Each of a 230 V saw motor's two carbon brushes slides in a brass guide, 11 mm along the motor axis by 7 mm, and this part must hold that guide, insulate it and let the brush be changed from outside. Distances run outward from the motor axis: the commutator ends at 14 mm, the guide spans 15.5 to 37.5 mm, a 14 mm contact plate 0.5 mm thick lies on its end, and an M16 x 1 cap presses on the plate from 38 mm. The housing offers a flat web with its inner face at 22.6 mm and a 20.3 mm hole, two ledges 11.35 mm behind the brush's centre line, and an M4 set screw at 29.5 mm, parallel to the motor axis. A 3 N spring pushes outward on the cap, which is tightened by screwdriver; commutator heat and carbon dust surround it, and 120,000 are needed a year.

Heat and sparks beside live brass call for a thermoset. Bakelite is moulded straight round the guide, so nothing has to be fitted or glued.

The holder goes in from the motor's inside. Its 22.5 x 24.5 mm flange bears on the web's inner face, so the spring's push only seats it harder. The flange's straight side lies 0.1 mm from the two ledges, which take the cap's tightening torque and keep the guide square to the commutator.

The barrel is 20 mm across, tapers slightly for the mould, and gives the set screw a side to press on.

The M16 thread runs from 43.5 mm in to a floor at 37 mm. The guide stands 0.5 mm above that floor, so the cap clamps the contact plate on brass and not on plastic. About 1.8 mm of wall is left outside the thread at the mouth.

The part in CadQuery (millimetres):

```python
"""Brush holder."""

import cadquery as cq

DRAFT = 1
GUIDE = (11, 7)
HOLDER_R = 20
WEB_R = 22.6
CAP_R = 38
CAP_H = 5.5
HOLDER_D = 20
HOLDER_FLANGE = 22.5
CAP_D = 16
BRASS_T = 0.5
GUIDE_END = CAP_R - BRASS_T
HOLDER_FLOOR = GUIDE_END - 0.5

top = CAP_R + CAP_H

# takes the spring's push and the cap's torque
flange = (
    cq.Workplane("XY", origin=(0, 0, WEB_R))
    .workplane(invert=True)
    .placeSketch(cq.Sketch().rect(HOLDER_FLANGE, HOLDER_FLANGE + 2).vertices().fillet(2))
    .extrude(WEB_R - HOLDER_R, taper=DRAFT)
)
peg = (
    cq.Workplane("XY", origin=(0, 0, WEB_R))
    .circle(HOLDER_D / 2)
    .extrude(top - WEB_R, taper=0.6)
)
bore = (
    cq.Workplane("XY", origin=(0, 0, HOLDER_FLOOR))
    .circle(CAP_D / 2)
    .extrude(top - HOLDER_FLOOR)
)  # M16 x 1

result = (
    flange.union(peg)
    .cut(bore)
    .cut(cq.Workplane("XY").box(*GUIDE, 2 * top))
)
```
